Inside an air gripper, a pair of these turns the piston's stroke into the fingers' travel at right angles to it. Origin: the pivot; "ahead" is the way the piston pushes.
- Pivot: a fixed shaft, 3.99 mm in diameter.
- Piston: a 3 mm cross pin, 16 mm to the side, moving from 7.6 behind the pivot to 0.4 ahead.
- Finger: a 5 mm bore, open toward the pivot and parallel to the piston's stroke. It is straight from 12.3 to 16.3 ahead; behind that a cone opens it to 8.5 mm, and beyond it a 4.8 mm pilot hole goes on to 17.1. It travels from 3.5 mm on the pin's side to 3.5 mm on the far side.
- A second piece, turned half round the piston's axis, works on the same pin.
- All this happens in a slot 7.2 mm wide.
- Load: 120 N at the pin, 150 N at the finger, 150 cycles a minute, greased once.
- Play at the finger: under 0.1 mm.
- 3,000 a year.

The pin's stroke fixes the swing: 4 mm each way at 16 mm is 14 degrees. The finger's 3.5 mm then fixes the arm at 3.5 / sin 14° = 14.5 mm. The pin's mid-point lies 3.6 mm behind the pivot, so I set the fork's notch 3.5 mm behind it too, and the swing is equal both ways.

Three places slide under load. I use stainless 420, milled from flat bar, with the arm turned. It is hardened to 52 HRC, then the bore, notch and ball are ground. The notch is 3.02 wide and the ball 4.98, so each has 0.02 mm of clearance.

A ball can tilt and slide in the finger's bore at once. The arm tapers from 5.5 to 3 mm behind it to clear the bore's edge; 150 N bends it to about 120 MPa.

The lever is 7 mm thick, but its fork only 3.4. Two forks then lie side by side on one pin with 0.2 mm between them.

CAD program (build123d, mm):

```python
"""Lever."""

from math import radians, sqrt, tan
from build123d import *

lead_in = 0.3
arm = 14.5  # from the pivot to the ball
fork_offset = 3.5  # the notch's line passes so far behind the pivot
lever_t, fork_t = 7, 3.4
hub_d, fork_w, fork_reach, fork_step, fork_heel = 9, 6.6, 19.2, 7.5, 6
notch_w, notch_root, notch_flare = 3.02, 15.1, 0.5
tip_d, arm_neck_d, arm_root_d, arm_root, arm_fillet = 4.98, 3, 5.5, 5, 1.5  # the arm is turned, and ends in a ball
lever_fillet, prong_r = 1.7, 0.8
shaft_bore = 4
drill_point = 118


def half_section(points):
    """Half of a turned section, from (diameter, z) corners."""
    with BuildSketch(Plane.XZ) as section:
        Polygon(*[(d / 2, z) for d, z in points], align=None)
    return section.sketch


def bored(steps, point=True, mouth=lead_in):
    """The room of a chamfered hole that runs down from z = 0 in (diameter, depth) steps."""
    first, (last, bottom) = steps[0][0], steps[-1]
    corners, top = [(0, 0), (first + 2 * mouth, 0)], mouth
    for d, depth in steps:
        corners += [(d, -top), (d, -depth)]
        top = depth
    corners.append((0, -bottom - point * last / 2 / tan(radians(drill_point / 2))))
    with BuildPart() as hole:
        revolve(half_section(corners), Axis.Z)
    return hole.part


def cut_holes(hole, planes):
    """Takes the same hole out of the part that is being built, at each plane."""
    with Locations(*planes):
        add(hole, mode=Mode.SUBTRACT)


def lever_outline(arm_end=arm_root):
    """The pivot at the origin, the fork toward -x, the arm's square foot toward +y."""
    front, back = fork_w / 2 - fork_offset, -fork_w / 2 - fork_offset
    with BuildSketch() as outline:
        Circle(hub_d / 2)
        Polygon((0, front), (-fork_reach, front), (-fork_reach, back), (-fork_heel, back), (0, -fork_offset), align=None)
        Rectangle(lever_t, arm_end, align=(Align.CENTER, Align.MIN))
        fillet(outline.vertices().group_by(Axis.X)[0], prong_r)
        fillet([v for v in outline.vertices() if v.X > -hub_d and 1e-6 < abs(v.Y) and v.Y < arm_end - 0.01], lever_fillet)
    return outline.sketch


def arm_section(ball=tip_d):
    """Half of the arm, along y: a cone, a rounded neck and the ball."""
    neck = arm - sqrt(tip_d ** 2 - arm_neck_d ** 2) / 2
    with BuildSketch() as section:
        Polygon((0, arm_root), (arm_root_d / 2, arm_root), (arm_neck_d / 2, neck), (0, arm), align=None)
        with Locations((0, arm)):
            Circle(ball / 2)
        Rectangle(ball, 4 * arm, align=(Align.MAX, Align.CENTER), mode=Mode.SUBTRACT)
        fillet([v for v in section.vertices() if v.X > 1 and arm_root + 1 < v.Y < arm - 1], arm_fillet)
    return section.sketch


with BuildPart() as lever:
    extrude(lever_outline(), amount=lever_t)
    chamfer([e for e in lever.faces().filter_by(Plane.XY).edges() if e.center().Y < arm_root - 0.01], lead_in)
    revolve(Pos(0, 0, lever_t / 2) * arm_section(), Axis((0, 0, lever_t / 2), (0, 1, 0)))
    with Locations((-fork_step, -fork_offset, fork_t)):
        Box(fork_reach, 2 * fork_w, lever_t, align=(Align.MAX, Align.CENTER, Align.MIN), mode=Mode.SUBTRACT)
    with BuildSketch():
        with Locations((-fork_reach, -fork_offset)):
            SlotCenterToCenter(2 * (fork_reach - notch_root), notch_w)
            RegularPolygon(notch_w / 2 + notch_flare, 4)
    extrude(amount=lever_t, mode=Mode.SUBTRACT)
    cut_holes(bored([(shaft_bore, lever_t / 2)], point=False), [Plane((0, 0, lever_t)), Plane((0, 0, 0), z_dir=(0, 0, -1))])

result = lever.part
```
